Top cover over the electronics of a washing robot, 300 a year. Datum: middle of its top face, x right, y forward, z up.

- It shuts over side walls 400 mm apart outside. The frame's front face is at y 133; a gutter behind is open from y -152 to -102.
- Neighbouring deck covers reach z -29.
- Four M4 screws hold it at x ±188, y ±112.
- Three front hinges at x 0 and ±180; M3 screws 11 mm to either side, z -19.75.
- A hose swivel sits in the middle on four M5 screws, 82 mm circle, at 45 degrees. A 4 mm plate bonded underneath takes its 37 N m.
- Panel devices: 8 mm antenna thread at (-143, 82), 30 mm meter at (66, 80), 22 mm switch at (139, 82).
- Spray and sun; water must not run in at the edges.

The plate underneath carries the hose, so the cover only has to shed water and hold light devices. I use 1.5 mm aluminium 5052, laser-cut and folded, then powder coated.

All four edges fold down as 28 mm skirts. They stiffen the top and carry rain past the joint, ending 1 mm above the deck covers. At 406 mm wide, the cover clears the side walls by 1.5 mm inside each skirt. At 266 mm long, its front skirt is flush with the frame and its rear skirt drips into the gutter.

The sheet is too thin to tap, so the front skirt has six 4.2 mm holes for M3 clinch nuts, masked during coating. Device holes are 0.4 mm over their threads. There is no hole under the swivel's centre: only its four screws pierce the sheet, which leaves less to seal.

The model, in CadQuery:

```python
"""Front cover."""

from math import cos, radians, sin
import cadquery as cq

HALF_LENGTH = 345
TUBE_H = 90
FRAME_Z = 65
DECK_Z = FRAME_Z + TUBE_H / 2
CLEAR = {3: 3.4, 4: 4.5, 5: 5.5, 6: 6.6, 8: 9}
COVER_T = 1.5
YELLOW_X, SKIRT_Z = 203, 112.5
COVER_Y0, COVER_SCREW_X, COVER_SCREW_Y = 79, 188, (100, 324)
COVER_SPACER_L = 25
BACKING_T = 4
COVER_Z = DECK_Z + COVER_SPACER_L + BACKING_T + COVER_T
COVER_Y = (COVER_Y0 + HALF_LENGTH) / 2
HINGE_HOLE_X = 11
HINGE_HOLE_Z = 9.5
HINGE_Z = (DECK_Z + SKIRT_Z) / 2
COVER_HINGE_X = (-180, 0, 180)
ANTENNA_AT = (-143, 294)
ANTENNA_THREAD = 8
METER_AT = (66, 292)
METER_THREAD = 30
SWITCH_AT = (139, 294)
SWITCH_THREAD = 22
SWIVEL_PCD = 82
SIDES = (-1, 1)


def polar(r, angle):
    return r * cos(radians(angle)), r * sin(radians(angle))


def on_circle(pcd, count, start=45):
    return [polar(pcd / 2, start + k * 360 / count) for k in range(count)]


def folded(plane, width, length, depth, t):
    """A sheet with its top on z = 0 and both sides folded down, with an inside radius of one thickness."""
    bend, half = 2 * t, width / 2
    return (
        cq.Workplane(plane)
        .moveTo(-half, -depth)
        .lineTo(-half, -bend)
        .tangentArcPoint((bend, bend))
        .lineTo(half - bend, 0)
        .tangentArcPoint((bend, -bend))
        .lineTo(half, -depth)
        .lineTo(half - t, -depth)
        .lineTo(half - t, -bend)
        .tangentArcPoint((-t, t))
        .lineTo(-half + bend, -t)
        .tangentArcPoint((-t, -t))
        .lineTo(-half + t, -depth)
        .close()
        .extrude(length / 2, both=True)
    )


def pan(length, width, t, depth):
    """A sheet with its top on z = 0 and flanges folded down on all sides; closed corners lap with a hair gap."""
    bend, gap = 2 * t, 0.5
    base = cq.Workplane("XY", origin=(0, 0, -depth))
    x_legs = (
        base.pushPoints([(s * (length - t) / 2, 0) for s in SIDES])
        .rect(t, width - 2 * (t + gap))
        .extrude(depth - bend)
    )
    y_legs = (
        base.pushPoints([(0, s * (width - t) / 2) for s in SIDES])
        .rect(length, t)
        .extrude(depth - bend)
    )
    return (
        folded("XZ", length, width - 2 * bend, depth, t)
        .union(folded("YZ", width, length - 2 * bend, depth, t))
        .union(x_legs)
        .union(y_legs)
    )


def skirted(length, height, hinge_x):
    """A yellow cover with its top on z = 0, and holes for the hinges' clinch nuts in one skirt."""
    hinge_holes = (
        cq.Workplane("XZ", origin=(0, length / 2, 0))
        .pushPoints([(x + s * HINGE_HOLE_X, HINGE_Z + HINGE_HOLE_Z - height) for x in hinge_x for s in SIDES])
        .circle(4.2 / 2)
        .extrude(COVER_T)
    )
    return pan(2 * YELLOW_X, length, COVER_T, height - SKIRT_Z).cut(hinge_holes)


part = (
    skirted(HALF_LENGTH - COVER_Y0, COVER_Z, COVER_HINGE_X)
    .faces(">Z")
    .workplane(origin=(0, 0, 0))
    .pushPoints([(s * COVER_SCREW_X, y - COVER_Y) for s in SIDES for y in COVER_SCREW_Y])
    .hole(CLEAR[4], COVER_T)
    .pushPoints(on_circle(SWIVEL_PCD, 4))
    .hole(CLEAR[5], COVER_T)
)
for (x, y), d in ((ANTENNA_AT, ANTENNA_THREAD), (METER_AT, METER_THREAD), (SWITCH_AT, SWITCH_THREAD)):
    part = part.pushPoints([(x, y - COVER_Y)]).hole(d + 0.4, COVER_T)

result = part
```
